Could you do the plain corner post for a box that hangs under a table? It is 370 mm high, and heights below are from its lower end. Two 18 mm plywood panels meet it at right angles, each with its middle 11 mm behind the box's outer face. Each is held by three 6 mm pegs that reach 12 mm into the post, at 80, 185 and 290 mm for the long side and at 65, 170 and 275 mm for the end. The long panel can bring 400 N down on its pegs.

A bought magnet, 12 mm in diameter and 8 mm long with a 20 N pull, has to sit flush in the post's outer long face, at 326 mm and 11 mm from the end face. A steel disc on a swinging frame closes against it. You have 40 mm each way inside the box. The post is on view in a room with teak furniture. Yearly need: 4,000.

A 22 mm square strip of solid teak is enough here. It puts the panels' middles on the post's own centre lines and the magnet in the middle of its face.

The peg holes are 12.5 mm deep, so they pass the centre at 11 mm. The 15 mm offset between the two sets of heights keeps 9 mm of wood between holes that would otherwise meet. The 400 N shared by three pegs gives 1.9 MPa of bearing on the wood.

The magnet's hole is 12 mm in diameter and 8 mm deep, so its bottom sets the magnet flush, and 14 mm of teak behind it takes the knock of the closing frame. The nearest peg is 36 mm lower.

A 2 mm radius on the long edges ends level with the panels' outer faces. The post is crosscut from moulded strip, bored in a jig and lacquered.

The model, in OpenSCAD:

```openscad
// Corner post.

$fn = 96;

HEIGHT = 740;
BOARD = 18;
UNDER = HEIGHT - BOARD;
BOX_H = 370;
POST = 22;
BOX_Z = UNDER - BOX_H;
ARRIS_R = 2;  // on the long edges
UPPER_Z = 678;
MAGNET_D = 12;
MAGNET_L = 8;
BOX_DOWEL = [6, 12, 18];
GLUE_ROOM = 0.5;
SIDE_DOWEL_ZS = [80, 185, 290];
END_DOWEL_ZS = [65, 170, 275];
eps = 0.01;

module post() {
    linear_extrude(BOX_H)
        offset(r = ARRIS_R)
            square(POST - 2 * ARRIS_R, center = true);
}

module dowel_hole() {
    translate([0, 0, -eps])
        cylinder(d = BOX_DOWEL[0], h = BOX_DOWEL[1] + GLUE_ROOM + eps);
}

difference() {
    post();

    // The side panel lies toward -x, the end panel toward -y.
    for (z = SIDE_DOWEL_ZS)
        translate([-POST / 2, 0, z])
            rotate([0, 90, 0])
                dowel_hole();
    for (z = END_DOWEL_ZS)
        translate([0, -POST / 2, z])
            rotate([-90, 0, 0])
                dowel_hole();

    // magnet
    translate([0, POST / 2 + eps, UPPER_Z - BOX_Z])
        rotate([90, 0, 0])
            cylinder(d = MAGNET_D, h = MAGNET_L + eps);
}
```
